Tail drive of a model helicopter: one belt, two equal pulleys, 375 mm apart, at up to 11,440 rpm.

- Belt: round-tooth, 2 mm pitch, 3 mm wide. Its back lies 0.38 mm outside the pitch line.
- Both strands run parallel through a tube of 10.1 mm bore and make a quarter turn on the way. Between the tube and the rear pulley they pass a 9.5 mm hole in the tail case, in line with the tube. They must touch neither.
- Shaft: 3 mm, ground 0.01 under, with a cross hole for a 1 mm spring pin 3.6 mm from the belt's mid-plane.
- Bearings of 3 x 6 mm stand with their faces 5 mm from the belt's mid-plane. Only their inner rings may be touched.
- Torque: 0.01 N m in hover, 0.02 N m at worst.
- The belt must not climb off at either side.
- Runs dry. 10,000 a year.

The hole in the tail case limits the tooth count. With 12 teeth the pitch radius is 3.82 mm, and the belt's outer corners run √(4.2² + 1.5²) = 4.5 mm from the axis, 0.3 mm inside that hole and 0.6 mm inside the tube. With 14 teeth they would rub.

Acetal runs dry against the belt and moulds accurately, and 10,000 a year pays for the tool. The tooth grooves must draw out along the axis, so only one flange, 10 mm across, is moulded on. The other end has a 5.2 mm spigot, on which a separate flange is welded. The belt gets 3.6 mm between them.

The bore is a light press on the shaft, but a moulded bore can't be trusted with the torque. A hole for the 1 mm cross pin lies beyond the flange, clear of the teeth. The body is 10 mm long and ends in noses 4.7 mm across, which bear on the inner rings alone.

CAD program (CadQuery, mm):

```python
"""Pulley. For a round-tooth belt of 2 mm pitch. The second flange is welded on the spigot by ultrasound."""

import math
import cadquery as cq

BELT_PITCH = 2
PULLEY_TEETH = 12
BELT_LAND = 0.25
PULLEY_R = BELT_PITCH * PULLEY_TEETH / (2 * math.pi)
PULLEY_HALF, PULLEY_FACE, PULLEY_PIN, PULLEY_SPIGOT, FLANGE_D, FLANGE_T = 5, 1.8, 3.6, 5.2, 10, 0.8
PIN_HOLE = 1.02
SHAFT_D = 3


def spun(profile):
    """Revolves corners (radius, z) about z."""
    return cq.Workplane("XZ").polyline(profile).close().revolve(360, (0, 0), (0, 1))


tip = PULLEY_R - BELT_LAND
grooves = (
    cq.Workplane("XY")
    .polarArray(tip - 0.18, 0, 360, PULLEY_TEETH)
    .circle(1.16 / 2)
    .extrude(PULLEY_FACE, both=True)
)
spigot = spun([
    (0, -PULLEY_HALF), (2.35, -PULLEY_HALF), (2.35, -3.4), (PULLEY_SPIGOT / 2, -3.4),
    (PULLEY_SPIGOT / 2, -PULLEY_FACE), (0, -PULLEY_FACE),
])
flange = spun([
    (0, PULLEY_FACE), (FLANGE_D / 2, PULLEY_FACE), (FLANGE_D / 2, PULLEY_FACE + FLANGE_T),
    (3, PULLEY_FACE + FLANGE_T), (3, 4.7), (2.35, 4.7), (2.35, PULLEY_HALF), (0, PULLEY_HALF),
])
bore = cq.Workplane("XY").circle((SHAFT_D - 0.04) / 2).extrude(PULLEY_HALF, both=True)
pin_hole = cq.Workplane("YZ", origin=(-4, 0, PULLEY_PIN)).circle(PIN_HOLE / 2).extrude(8)

pulley = (
    cq.Workplane("XY")
    .circle(tip)
    .extrude(PULLEY_FACE, both=True)
    .cut(grooves)
    .union(spigot)
    .union(flange)
    .cut(bore)
    .cut(pin_hole)
)

result = pulley
```
